- Body of a vibration sensor that hangs under a floating table. It carries a piezo disc by its centre and a voice coil on its mouth. The same piece must mount upright, by its back, or lying, by one side.
- Datum: the mouth, on the sensor's axis.
- Table: a channel 45.1 mm wide and 1 mm deep. Upright, its floor is 29.9 mm from the datum; lying, 22.5 mm from the axis.
- M3 screws come through the table and reach 6.2 mm past that floor: upright on a 34 x 34 mm pattern, lying 20 mm along and 24 mm across the axis, centred 14.95 mm from the datum.
- On the mouth: a circuit board and coil former, with four M3 screws on a 34 x 34 mm pattern, reaching in 6.4 mm.
- Disc: 25 mm wide, 3.1 mm hole, rear face 16.5 mm from the datum. Its electrodes start at 7.5 mm diameter; the middle is bare ceramic and must insulate them from the cup. A ring on its rim is 30 mm wide and reaches 7 mm behind that face.
- Coil force 2 N, up to 200 Hz. The disc's signal is tiny and needs electrical screening and still air.
- 1,600 a year.

Any flexing between table, disc and coil would enter the control loop, so the cup is a solid block: 45 x 45 x 29.9 mm, milled from aluminium 6061-T6 bar. It stays uncoated, so that it conducts and screens the disc.

A 32 mm cavity leaves 1 mm round the ring and 6.5 mm of wall at the middle of each side. It is 25 mm deep, which leaves a 4.9 mm back.

The disc sits on a 7 mm stem, milled from the solid. That keeps the bare metal 0.25 mm inside the disc's electrodes all round, so it doesn't short them. The stem is 8.5 mm long, so the ring clears the cavity's floor by 1.5 mm. An M3 thread in its end clamps the disc and leaves 2 mm of wall round it.

Mouth and back have M3 threads in their corners, outside the cavity, and one flank has four more. All are 7.5 mm deep. One piece thus serves both mounting positions.

The part in OpenSCAD (millimetres):

```openscad
// Sensor cup.

$fn = 96;
eps = 0.01;

HEIGHT = 90;
TOP_T = 12;
BASE_T = 10;
CARRIER_T = 8;
FOOT_H = 3;
FLOOR = FOOT_H + BASE_T;
CARRIER_TOP = HEIGHT - TOP_T;
CEILING = CARRIER_TOP - CARRIER_T;
CHANNEL_DEPTH = 1;
PCB_T = 1.6;
UNIT_L = CEILING - FLOOR + 2 * CHANNEL_DEPTH;
CUP_FLOOR = 7;
MAGNET_H = 10;
POLE_H = 5;
BOBBIN_END = 2;
COIL_L = 12;
SENSOR_W = 45;
CAVITY_D = 32;
CAVITY_H = 25;
STEM_D = 7;
SENSOR_PITCH = 34;
FLANK_PITCH = [20, 24];
SENSOR_THREAD = 7.5;
MASS_LEDGE = 7;
MASS_ROOM = 1.5;
CUP_H = CUP_FLOOR + MAGNET_H + POLE_H;
COIL_Z = CUP_H - POLE_H / 2 - COIL_L / 2;
SENSOR_Z = COIL_Z + COIL_L + BOBBIN_END + PCB_T;
SENSOR_L = UNIT_L - SENSOR_Z;
STEM_Z = CAVITY_H - MASS_ROOM - MASS_LEDGE;
THREAD_D = 3;
PITCH = 0.5;

module four(x, y) {
    for (sx = [-1, 1], sy = [-1, 1])
        translate([sx * x, sy * y, 0]) children();
}

module boss(d, z0, z1) {
    translate([0, 0, z0]) cylinder(d = d, h = z1 - z0);
}

// A blind thread down from the origin, drilled two pitches deeper.
module tapped(d, depth) {
    boss(d, -depth, eps);
    boss(d - PITCH, -depth - 2 * PITCH, eps);
}

difference() {
    union() {
        difference() {
            translate([-SENSOR_W / 2, -SENSOR_W / 2, 0])
                cube([SENSOR_W, SENSOR_W, SENSOR_L]);
            boss(CAVITY_D, -eps, CAVITY_H);
        }
        boss(STEM_D, STEM_Z, CAVITY_H + eps);
    }

    // Threads in both end faces
    four(SENSOR_PITCH / 2, SENSOR_PITCH / 2) {
        rotate([180, 0, 0]) tapped(THREAD_D, SENSOR_THREAD);
        translate([0, 0, SENSOR_L]) tapped(THREAD_D, SENSOR_THREAD);
    }

    // Threads in the right flank
    translate([SENSOR_W / 2, 0, SENSOR_L / 2])
        rotate([0, 90, 0])
            four(FLANK_PITCH[0] / 2, FLANK_PITCH[1] / 2)
                tapped(THREAD_D, SENSOR_THREAD);

    // Thread up into the stem
    translate([0, 0, STEM_Z])
        rotate([180, 0, 0]) tapped(THREAD_D, SENSOR_THREAD);
}
```
